Could you design the cover for a breaker's gas vent? It stands in front of a perforated baffle, keeps dust out in normal use and must give way at once when arc gas blows through, then close again.

Datum is the bottom of its slot, on the centre line. The slot tapers to 20.0 mm wide at the bottom, with 0.4 mm left there in front of the baffle. Lips at the slot's front edge leave an opening 17.5 mm wide at its narrowest, and the opening's ceiling is 31.8 mm above the datum. The part goes in from above before the case is closed, and afterwards it must not climb out. Gas is hot but lasts only milliseconds. Bare cable lugs are close by, so it has to insulate. Three per breaker, 300,000 a year.

It must bend easily, insulate and stand a short burst of heat, which points to aramid paper. At 0.3 mm it is its own hinge, so there is no pin or spring. A steel-rule die cuts it in one stroke.

The shape does the holding. The foot is 19.8 mm wide and 7 mm high, so the lips trap it in the slot by about 1 mm on each side. Above the foot the flap narrows to 16.4 mm, which passes between the lips with more than 0.5 mm to spare on each side. Gas can therefore bend the upper part outward while the foot stays put.

It is 31.5 mm high, 0.3 mm short of the ceiling. That covers the vent and stops the flap from climbing out once the case is closed.

The model, in CadQuery:

```python
"""Vent flap."""

import cadquery as cq

BAFFLE_Z = 23.7
BAFFLE_W = 19.8
FLAP_T = 0.3
VENT_TOP = 55.5
FLAP_OUTLINE = [(s * x, y) for s in (1, -1) for x, y in ((BAFFLE_W / 2, 0), (BAFFLE_W / 2, 7), (8.2, 7), (8.2, VENT_TOP - BAFFLE_Z - 0.3))[::s]]

result = cq.Workplane("XZ").polyline(FLAP_OUTLINE).close().extrude(FLAP_T / 2, both=True)
```
